This case, three a year, holds a robot's power board (58 x 19 x 1.6 mm) and a 13 x 8 mm power plug that faces forward, all potted in resin and used in water. It swings up by as much as 55 degrees on a 4 mm pin between lugs 16.6 mm apart, with a floor 6.2 mm below the pin that must stop it there, and that falls away by 1.2 mm over the 5.7 mm it reaches ahead of the pin; a pump head 34 mm across lies under it from 6 mm ahead of the pin, its top 7.5 mm lower than the pin. At rest it dips 14 degrees toward the nose and leans on a post 29 mm ahead of the pin and 11 mm lower, and when the robot straightens, the belt on a battery ahead slides under its nose and lifts it; the nose may also take a 50 N knock from the side. A heat-shrink boot, 0.8 mm thick under a 1 mm thick cable tie, laps the rear 8 mm of the case and closes round the wires. A 5 mm hose port of the pump rises past the keel's left side, 20 mm ahead of the pin.

The case is a plain box, 22 x 13 mm and 75 mm long with 1.2 mm walls. It is open at the back for board and wires, with two ledges for the board. The front 5.5 mm is solid round the plug's window, because people pull there.

Below it runs a keel that does the moving work. Its front slopes up as a rounded skid, so the belt lifts the nose instead of jamming against it. Its rear end is the hinge eye, with a round heel that meets the floor between the lugs at 55 degrees.

A side knock acts 83 mm from the pin and gives about 4.2 N m. The keel is therefore 6 mm wide at the skid but 16 mm in the hinge, and it is cut away where the pump's head needs room. The part is printed solid in PETG, lying on its side, so that the layers run along the keel and round the eye.

The model, in build123d:

```python
"""Module sleeve. The power module's case: open under the boot, with a window for the plug, and a keel that ends in the skid.

The case is drawn level: x runs forward from 8 mm ahead of its open end, y to the left (the far side) and z up.
The pin's axis is at x = -17, z = -12.5, and the middle of the hinge at y = 5.5.
MODULE and PUMP place the case and the pump in the robot's trunk, where the case dips 14 degrees at rest.
"""

import math
from build123d import *

POCKET_PLAY = 0.3
PUMP_X, PUMP_Z, PUMP_ROLL = 9, 9, 32
PUMP_HEAD_D = 32
PUMP_HEAD_L = 20
JACKET_T = 1
CLAMP_L = 12
CLAMP_X = PUMP_X - JACKET_T - POCKET_PLAY - CLAMP_L / 2
PUMP = Pos(PUMP_X, 0, PUMP_Z) * Rot(-PUMP_ROLL, 0, 0)
MODULE_AT, MODULE_DIP = (21.5, -12, 41.5), 14
MODULE = Pos(*MODULE_AT) * Rot(0, MODULE_DIP, 0)
SLEEVE_L, SLEEVE_W, SLEEVE_H, SLEEVE_Z, SLEEVE_R, SLEEVE_WALL = 67, 22, 13, -2, 2, 1.2
SLEEVE_LAP, SLEEVE_NOSE = 8, 5.5  # the length under the boot, and the solid end round the plug
BOOT_T = 0.8
SKID_TOP, SKID_X, SKID_Z, SKID_R = -6.3, 54, -14, 8  # the slope under the plug, on which the battery lifts the module
KEEL_Y, KEEL_T, KEEL_PLAY = 4, 6, 0.3  # runs from the skid to the pivot
KNUCKLE_Y, KNUCKLE_W = 5.5, 16  # toward the pivot the keel widens, to take a knock on the plug from the side
ARM_FLARE, ARM_PORT, ARM_TO, ARM_RUN_OUT = 4, 2.5, 9, 24
PIVOT_X = -17
PIVOT_Z = -12.5
PIVOT_R = 5.7
PIVOT_D = 4
FORK_R = 7
MODULE_LIFT, KEEL_HEEL, HEEL_R, FORK_DEPTH = 55, 6.5, 2, 6.2  # at this lift the keel's heel meets the floor of the fork
TIE_T = 1
T_PLUG_W = 13
T_PLUG_H = 8
T_PLUG_PLAY = 0.15
T_PLUG_Z = -1
POWER_Z = -6
LEAD_IN = 0.4


def sin(angle):
    return math.sin(math.radians(angle))


def cos(angle):
    return math.cos(math.radians(angle))


def side(y):
    """The side view at y; its normal points to -y."""
    return Plane.XZ.offset(-y)


def outline(points, radii=None):
    """A polygon, with the corners named in radii (index: radius) rounded."""
    with BuildSketch(mode=Mode.PRIVATE) as shape:
        with BuildLine():
            Polyline(points, close=True)
        make_face()
        for index, radius in (radii or {}).items():
            fillet(shape.vertices().sort_by_distance((*points[index], 0))[0], radius)
    return shape.sketch


def prism(sketch, y0, y1):
    """A side view drawn out from y0 to y1."""
    with BuildPart(mode=Mode.PRIVATE) as solid:
        extrude(side(y0) * sketch, amount=y1 - y0, dir=(0, 1, 0))
    return solid.part


def turned(points, radii=None):
    """A solid of revolution about z, from (radius, z) points."""
    with BuildPart(mode=Mode.PRIVATE) as solid:
        revolve(Plane.XZ * outline(points, radii), Axis.Z)
    return solid.part


def bore(d, depth):
    """A hole down from z = 0, with its lead-in."""
    return turned([(0, 0), (d / 2 + LEAD_IN, 0), (d / 2, -LEAD_IN), (d / 2, -depth), (0, -depth)])


FACING_NEAR = Rot(90, 0, 0)
ALONG_X = Rot(0, 90, 0)  # turns +z to +x


def pump_room():
    """What the pump's head and the jacket's lap take in the trunk, with their play."""
    r, start, stop = PUMP_HEAD_D / 2 + JACKET_T + POCKET_PLAY, CLAMP_X + CLAMP_L / 2 - PUMP_X, PUMP_HEAD_L + POCKET_PLAY
    return PUMP * ALONG_X * turned([(0, start), (r, start), (r, stop), (0, stop)])


def sleeve_room():
    """The inside of the power module's case, with two ledges for the board."""
    w, h = SLEEVE_W - 2 * SLEEVE_WALL, SLEEVE_H - 2 * SLEEVE_WALL
    low = SLEEVE_Z - h / 2
    ledge = [(w / 2 - 1.2 - (POWER_Z - low), low), (w / 2, low), (w / 2, POWER_Z), (w / 2 - 1.2, POWER_Z)]
    with BuildSketch(mode=Mode.PRIVATE) as room:
        with Locations((0, SLEEVE_Z)):
            RectangleRounded(w, h, 0.8)
        for way in (-1, 1):
            add(outline([(way * y, z) for y, z in ledge][::way]), mode=Mode.SUBTRACT)
    return room.sketch


def keel_outline():
    """The module's keel from the side: the skid, an arm that passes under the boot, the pivot's eye and the round heel behind it."""
    lean = 180 + math.degrees(math.asin((FORK_DEPTH - HEEL_R) / KEEL_HEEL)) - MODULE_LIFT + MODULE_DIP
    heel, flank = (PIVOT_X + KEEL_HEEL * cos(lean), PIVOT_Z + KEEL_HEEL * sin(lean)), math.degrees(math.acos((PIVOT_R - HEEL_R) / KEEL_HEEL))
    eyes = (((PIVOT_X, PIVOT_Z), PIVOT_R), (heel, HEEL_R))
    upper, lower = ([(x + r * cos(lean + way * flank), z + r * sin(lean + way * flank)) for (x, z), r in eyes] for way in (-1, 1))
    arm = SLEEVE_Z - SLEEVE_H / 2 - BOOT_T - TIE_T - KEEL_PLAY
    with BuildSketch(mode=Mode.PRIVATE) as keel:
        add(outline([(PIVOT_X, PIVOT_Z - PIVOT_R), (SKID_X, SKID_Z), (SLEEVE_L, SKID_TOP), (1, SKID_TOP), (1, arm), (-SLEEVE_LAP - 1, arm), (PIVOT_X + PIVOT_R * sin(30), PIVOT_Z + PIVOT_R * cos(30))],
                    {1: SKID_R, 4: 1, 5: 3}))
        add(outline(upper + lower[::-1]))
        for centre, r in eyes:
            with Locations(centre):
                Circle(r)
    return keel.sketch


def keel_plan():
    """The keel from above: the knuckle between the fork's lugs, and an arm that flares on the near side, gives way to the pump's port on the far side and runs out into the skid's blade."""
    back, lugs, nose = PIVOT_X - KEEL_HEEL - HEEL_R - 1, PIVOT_X + FORK_R + 2 * KEEL_PLAY, SLEEVE_L + 1
    near, far = KNUCKLE_Y - KNUCKLE_W / 2, KNUCKLE_Y + KNUCKLE_W / 2
    return outline([(back, near), (lugs, near), (lugs + ARM_FLARE, near - ARM_FLARE), (ARM_TO, near - ARM_FLARE), (ARM_RUN_OUT, KEEL_Y - KEEL_T / 2), (nose, KEEL_Y - KEEL_T / 2),
                    (nose, KEEL_Y + KEEL_T / 2), (ARM_PORT, KEEL_Y + KEEL_T / 2), (lugs + ARM_FLARE, far), (back, far)], {1: 2, 2: 3, 7: 3})


def keel():
    with BuildPart(mode=Mode.PRIVATE) as body:
        add(prism(keel_outline(), -SLEEVE_W, SLEEVE_W))
        extrude(keel_plan(), amount=SLEEVE_W, both=True, mode=Mode.INTERSECT)
        add(MODULE.inverse() * pump_room(), mode=Mode.SUBTRACT)
        add(Pos(PIVOT_X, KNUCKLE_Y - KNUCKLE_W / 2, PIVOT_Z) * FACING_NEAR * bore(PIVOT_D + KEEL_PLAY, KNUCKLE_W), mode=Mode.SUBTRACT)
    return body.part


def plug_window():
    with BuildPart(mode=Mode.PRIVATE) as window:
        with BuildSketch(Plane.YZ.offset(SLEEVE_L)):
            with Locations((0, T_PLUG_Z)):
                RectangleRounded(T_PLUG_W + 2 * T_PLUG_PLAY, T_PLUG_H + 2 * T_PLUG_PLAY, 0.8)
        extrude(amount=-SLEEVE_NOSE)
    return window.part


with BuildPart() as sleeve:
    with BuildSketch(Plane.YZ.offset(-SLEEVE_LAP)):
        with Locations((0, SLEEVE_Z)):
            RectangleRounded(SLEEVE_W, SLEEVE_H, SLEEVE_R)
    extrude(amount=SLEEVE_LAP + SLEEVE_L)
    add(prism(outline([(SKID_X, SKID_Z), (SLEEVE_L, SKID_Z), (SLEEVE_L, SKID_TOP)]), -SLEEVE_W / 2, SLEEVE_W / 2), mode=Mode.SUBTRACT)
    add(keel())
    extrude(Plane.YZ.offset(-SLEEVE_LAP) * sleeve_room(), amount=SLEEVE_LAP + SLEEVE_L - SLEEVE_NOSE, dir=(1, 0, 0), mode=Mode.SUBTRACT)
    add(plug_window(), mode=Mode.SUBTRACT)

result = sleeve.part
```
